Datum: centre of the crossbar's top, z up, y to the rear.
- Housing for a robot's screen, camera and emergency stop.
- Crossbar below: M5 screws at (±70, 0); cables rise at (0, 0) through a grommet with a 25 lip.
- Screen faces back, leaning 25 degrees: glass 186 × 106 × 1.5, body 170 × 94 × 8, glued in flush.
- A separate face closes the front, leaning 10 degrees, with screws from below at (±60, -54).
- Roof, about z = 120: stop button in a 16.2 hole at (-70, -16), slapped with 150 N. Camera hood at (0, -16), screwed from inside at (-22, -38) and (22, 6), lead between.
- Floor: 16 mm push button at (-70, 46), 36 mm loudspeaker at (0, 46).
- Wiped daily with disinfectant. 120 a year; one simple tool is allowed.

With a single simple tool allowed, the shape has to leave the mould in one straight pull. I make the shell of ABS, 3 mm thick and open at the front, and part the mould at the seam to the face. Cheeks and roof open toward it with draft. The floor has to lie level on the crossbar, so the roof takes the draft of both, 2 degrees.

The housing is 204 mm wide, just enough to frame the glass, and narrows upward between the two leaning faces. The glass sits in a recess 1.5 mm deep, with 0.3 mm round it. The window behind is cut along the pull, so the screen needs no slide in the tool.

Holes in roof and floor lie across the pull and would need slides. They are drilled in a jig instead. Two 10 mm holes in the floor let a long driver reach the hood's screws.

The slap on the stop bends the roof between cheek and hood; that is to be tested on first mouldings.

CAD program (FreeCAD, mm):

```python
"""Head shell."""

import math
import FreeCAD as App
import Part
from FreeCAD import Vector

BUTTON_D = 16
HEAD_GROMMET = (22, 18)
GROMMET_LIP = 1.5
HEAD_W, HEAD_H, HEAD_FRONT, HEAD_BACK, HEAD_HEEL, HEAD_R = 204, 120, -88, 76, 10, 6
FACE_LEAN, SCREEN_LEAN, FACE_DEEP = 10, 25, 20
HEAD_DRAFT = 1  # the floor lies level, so the roof has the draft of both
HEAD_T = 3
HEAD_SCREW_X = 70
FACE_SCREW_X = 60
FACE_SCREW_Y = -54
SCREEN_GLASS, SCREEN_BODY = (186, 106, 1.5), (170, 94, 8)  # 7 inch, 154 x 86 active
HOOD_Y = -16
HOOD_SCREW = 22
ROOF_STOP_AT, ROOF_STOP_HOLE = (-70, -16), BUTTON_D + 0.2  # IEC 60947-5-1 hole, 16.2
START_AT = (-70, 46)  # in the floor, under the screen's corner
SPEAKER_Y = 46
M3 = 3.4
M5 = 5.5


def ring(radius, count, start=0, at=(0, 0)):
    turns = [math.radians(start + 360 * k / count) for k in range(count)]
    return [(at[0] + radius * math.cos(a), at[1] + radius * math.sin(a)) for a in turns]


def pair(x, y):
    return [(-x, y), (x, y)]


def sine_cosine(degrees):
    return math.sin(math.radians(degrees)), math.cos(math.radians(degrees))


def plane_at(origin, x_dir, normal):
    return App.Placement(origin, App.Rotation(x_dir, normal.cross(x_dir), normal, "ZXY"))


def offset(plane, distance):
    return plane * App.Placement(Vector(0, 0, distance), App.Rotation())


FACE_PLANE = plane_at(Vector(0, HEAD_FRONT, 0), Vector(1, 0, 0), Vector(0, *sine_cosine(FACE_LEAN - 90)))
SCREEN_RUN = (HEAD_H - HEAD_HEEL) * math.tan(math.radians(SCREEN_LEAN))
SCREEN_PLANE = plane_at(Vector(0, HEAD_BACK - SCREEN_RUN / 2, (HEAD_H + HEAD_HEEL) / 2), Vector(-1, 0, 0), Vector(0, *sine_cosine(SCREEN_LEAN)[::-1]))
ROOF_PLANE = plane_at(Vector(0, 0, HEAD_H), Vector(1, 0, 0), Vector(0, *sine_cosine(2 * HEAD_DRAFT)))
CHEEK_PLANES = [plane_at(Vector(s * HEAD_W / 2, 0, HEAD_H / 2), Vector(0, 0, 1), Vector(s * sine_cosine(HEAD_DRAFT)[1], sine_cosine(HEAD_DRAFT)[0], 0)) for s in (1, -1)]
HOOD_SCREWS = [(s * HOOD_SCREW, HOOD_Y + s * HOOD_SCREW) for s in (-1, 1)]
ROOF_HOLES = [(HOOD_SCREWS, M3), ([(0, HOOD_Y)], 16), ([ROOF_STOP_AT], ROOF_STOP_HOLE)]
HEAD_FLOOR_HOLES = [([(0, 0)], HEAD_GROMMET[0] + 2 * GROMMET_LIP + 1), (pair(HEAD_SCREW_X, 0), M5), (pair(FACE_SCREW_X, FACE_SCREW_Y), M3), ([(0, SPEAKER_Y), *ring(9, 6, 0, (0, SPEAKER_Y))], 4),
                    ([START_AT], BUTTON_D + 0.5), ([(x, y - 4) for x, y in HOOD_SCREWS], 10)]  # the last are the driver's way to the hood's screws


def cut_above(shape, plane):
    """Take away all that lies on the normal's side of the plane."""
    block = Part.makeBox(400, 400, 200, Vector(-200, -200, 0))
    return shape.cut(block.transformed(plane.toMatrix()))


def rounded_rectangle(plane, width, height, radius):
    x, y = width / 2 - radius, height / 2 - radius
    centres = [Vector(x, y, 0), Vector(-x, y, 0), Vector(-x, -y, 0), Vector(x, -y, 0)]
    arcs = [Part.makeCircle(radius, c, Vector(0, 0, 1), 90 * i, 90 * i + 90) for i, c in enumerate(centres)]
    edges = []
    for i, arc in enumerate(arcs):
        following = arcs[(i + 1) % 4]
        edges += [arc, Part.makeLine(arc.Vertexes[-1].Point, following.Vertexes[0].Point)]
    return Part.Face(Part.Wire(edges)).transformed(plane.toMatrix())


def head_body(inset=0):
    """The head's outside, or with an inset the room inside."""
    width, depth = HEAD_W + 20, HEAD_BACK - HEAD_FRONT + 20
    body = Part.makeBox(width, depth, HEAD_H + 20, Vector(-width / 2, HEAD_BACK - inset - depth, inset))
    for plane in (FACE_PLANE, SCREEN_PLANE, ROOF_PLANE, *CHEEK_PLANES):
        body = cut_above(body, offset(plane, -inset))
    return body.makeFillet(HEAD_R - inset, body.Edges)


def screen_window():
    """It runs along the mould's pull."""
    window = rounded_rectangle(offset(SCREEN_PLANE, -SCREEN_GLASS[2]), SCREEN_BODY[0] + 1, SCREEN_BODY[1] + 2, 1)
    return window.extrude(Vector(0, -HEAD_T, 0))


def head_moulding():
    shell = head_body().cut(head_body(HEAD_T))
    shell = cut_above(shell, offset(FACE_PLANE, -FACE_DEEP))
    rebate = rounded_rectangle(offset(SCREEN_PLANE, -SCREEN_GLASS[2]), SCREEN_GLASS[0] + 0.6, SCREEN_GLASS[1] + 0.6, 3.3)
    shell = shell.cut(rebate.extrude(SCREEN_PLANE.Rotation.multVec(Vector(0, 0, HEAD_T))))
    shell = shell.cut(rebate.extrude(Vector(0, HEAD_T, 0))).removeSplitter()
    return shell.cut(screen_window()).removeSplitter()


shell = head_moulding()
for plane, drilled in ((ROOF_PLANE, ROOF_HOLES), (App.Placement(Vector(0, 0, HEAD_T), App.Rotation()), HEAD_FLOOR_HOLES)):
    for places, d in drilled:
        for x, y in places:
            hole = Part.makeCylinder(d / 2, HEAD_T, Vector(x, y, -HEAD_T))
            shell = shell.cut(hole.transformed(plane.toMatrix()))

result = shell.removeSplitter()
Part.show(result)
```
